A starter rope leaves its plastic cover through a hole that would soon be sawn open. Design the guide that protects it.

Datum is the outer face of the cover's rope guide, on the hole's axis. The hole is 7.0 mm in diameter for the first 6 mm, then tapers slightly; it breaks into the reel's well at a slant, 9 mm in on one side and about 17 mm on the other. The rope is 3 mm braided polyester. It leaves the reel 34.5 mm behind the face, up to 3.6 mm to either side of the axis and 1.3 mm above or below it.

Outside, the handle's round foot, 6 mm in radius, is pulled home against the guide after every start, at any lean. The rope carries up to 150 N, over 12,000 starts, in dust and rain. 200,000 a year. It must hold without glue.

Rope drawn under load over an edge cuts plastic and frays itself, so the guide is hard, smooth and rounded at both ends. It is cold headed from C10C steel, pierced, tumbled and plated.

The 4.2 mm bore gives the 3 mm rope 1.2 mm of room. The outer mouth is a bell of 1.8 mm radius, which also seats the handle's foot as a ball in a ring, so the lean does not matter. The inner mouth has a 1 mm radius.

The body is knurled to 7.08 mm over the 6 mm seat and pressed in up to a 10.5 mm flange. The handle's blows then push it home, not loose. A slimmer nose carries on to 9.5 mm, where the hole begins to open into the well, so that the rope rubs on steel only. From there the rope has 25 mm to the reel, and bends less than 9° at the worst offset.

The part in CadQuery (millimetres):

```python
"""Eyelet."""

import cadquery as cq

PRESS = 0.08  # the eyelet is knurled over its seat; the knurl is not drawn
FLANGE_T = 1
EYELET_D, EYELET_BORE, EYELET_SEAT, EYELET_FLANGE_D, BELL_R = 7, 4.2, 6, 10.5, 1.8
EYELET_L = 9.5  # its nose reaches the well, so that the rope runs on steel only

r, bore = (EYELET_D + PRESS) / 2, EYELET_BORE / 2

result = (
    cq.Workplane("XZ")
    # flange, with rounded rim
    .moveTo(bore + BELL_R, FLANGE_T)
    .lineTo(EYELET_FLANGE_D / 2 - 0.3, FLANGE_T)
    .tangentArcPoint((0.3, -0.3))
    .lineTo(EYELET_FLANGE_D / 2, 0.3)
    .tangentArcPoint((-0.3, -0.3))
    .lineTo(r, 0)
    # seat and nose
    .lineTo(r, 0.6 - EYELET_SEAT)
    .lineTo(r - 0.2, -EYELET_SEAT)
    .lineTo(r - 0.2, 0.2 - EYELET_L)
    .tangentArcPoint((-0.2, -0.2))
    .lineTo(bore + 1, -EYELET_L)
    .tangentArcPoint((-1, 1))
    # bore and bell mouth
    .lineTo(bore, FLANGE_T - BELL_R)
    .tangentArcPoint((BELL_R, BELL_R))
    .close()
    .revolve(360, (0, 0, 0), (0, 1, 0))
)
```
